- Job: parking buffer for the pull ring of a line-led cart. When the operator lets go, a reel draws the ring home, and it has to stop softly and stay put.
- Datum: the flat nylon face that it is bonded to, 14 wide and 15 high. The line's guide opens flush in this face, 6 above the lower edge.
- The guide's bore is 2 mm and flares to 5.6 mm at the face, with a polished radius of 1.8 mm; the line is 0.6 mm thick.
- The line's end plug is Ø7 and narrows to Ø2 over its last 2.5 mm. It arrives at up to 2 m/s with a ring of about 25 g, and is then held by a 3 N pull. The ring's centre of gravity lies about 42 mm in front of the plug's taper.
- In use the line runs forward and steeply up to the hand, at about 47°, and must not rub over an edge.
- Indoor use; 200 a year.

What arrives is light: 25 g at 2 m/s is 0.05 J. A plain block of rubber can absorb that, so no spring is needed. EPDM is pressed in a small mould that parts at the foot.

The seat is an oval stub, 12 mm wide and 14.8 mm high at the foot and 10 mm long. It stands on the lower edge of the face and ends 0.2 mm under the upper one. Its sides taper by 0.3 mm to leave the mould.

A cone in the front, about 10 mm wide at its mouth and 4 mm deep, catches the plug's tapered end if it comes in less than about 20° above level. The 3 N pull is twelve times the ring's weight and keeps the ring on the seat, but doesn't hold it level: the weight tips the plug with 0.25 N × 42 mm = 10.5 N mm, and the pull resists with at most 3 N × 3.5 mm = 10.5 N mm. That leaves no reserve, so the ring droops and can swing. Behind the cone a hole, 2 mm wide at the foot, leads to the guide's flared mouth.

A slit, 1.6 mm wide at the foot and slightly wider in front, runs from the hole up through the wall. When the hand is high the line rises through it, and so doesn't saw at the rubber's rim.

The cone alone doesn't park a ring that is let go close by with the hand high. At 47° the line would leave a round Ø12 stub through its top, about 4 mm in front of the face, and a plug that is drawn in along it would land there. So the stub rises to 8.8 mm above the guide's axis, and its top has a pocket: a second cone, 90° wide like the plug's taper, with its point on the steep line, 5.5 mm above the axis and 3.6 mm in front of the face. The pocket's floor is level and its back is upright, so it leaves the mould with the rest.

The pocket catches a plug that comes in between about 40° and 55° above level, with 3.6 mm of rubber behind it. There the ring stays up: its weight tips the plug with 0.25 N × 42 mm × cos 47° = 7.2 N mm, and the pull, with the plug's shoulder on the floor at both sides of the slit, resists with up to 3 N × 3.4 mm = 10.2 N mm.

Between about 20° and 40° neither the cone nor the pocket is sure to park the ring. The plug's taper lands on the front edge of the pocket's floor. At 35° the weight tips it there with 0.25 N × 42 mm × cos 35° = 8.6 N mm, and the pull resists with only 3 N × 2.4 mm = 7.2 N mm. Such a ring has to be set into the pocket by hand, and the cart's instructions must say so before the seat goes into use.

CAD program (CadQuery, mm):

```python
"""Ring seat. A rubber buffer, bonded to the nylon face at Z = 0. The origin is on the guide's axis; Z runs forward and Y up. The cone is for the line's end plug, and the pocket above it for a plug that comes in steeply; the line rises through the slit."""

import cadquery as cq

BUFFER_R = 6
BUFFER_L = 10
BUFFER_CONE = 4
BUFFER_SLIT = 2
BUFFER_TOP = 8.8  # above the guide's axis; the face ends at 9
POCKET_Y, POCKET_Z = 5.5, 3.6  # the pocket's point, on the line when it rises at 47 degrees


def turned(points):
    """A solid of revolution about Z from (radius, z) corners."""
    return cq.Workplane("XZ").polyline(points).close().revolve(360, (0, 0, 0), (0, 1, 0))


draft = 0.3
seat = (
    cq.Workplane("XY", origin=(0, (BUFFER_TOP - BUFFER_R) / 2, 0))
    .slot2D(BUFFER_TOP + BUFFER_R, 2 * BUFFER_R, 90)
    .workplane(offset=BUFFER_L)
    .slot2D(BUFFER_TOP + BUFFER_R - 2 * draft, 2 * (BUFFER_R - draft), 90)
    .loft(ruled=True)
)
seat = seat.cut(
    turned(
        [
            (0, 0),
            (BUFFER_SLIT / 2, 0),
            (BUFFER_SLIT / 2 + 0.2, BUFFER_L - BUFFER_CONE),
            (BUFFER_SLIT / 2 + BUFFER_CONE, BUFFER_L),
            (0, BUFFER_L),
        ]
    )
)

# The pocket: its floor is level and its back upright, so that it leaves the mould forward
pocket = (
    turned([(0, 0), (BUFFER_L, BUFFER_L), (0, BUFFER_L)])
    .rotate((0, 0, 0), (1, 0, 0), -45)
    .translate((0, POCKET_Y, POCKET_Z))
)
seat = seat.cut(pocket)

slit = (
    cq.Workplane("XY")
    .center(0, BUFFER_R)
    .rect(BUFFER_SLIT - 0.4, 2 * BUFFER_R)
    .extrude(BUFFER_L + 1, taper=-1)
)
result = seat.cut(slit)
```
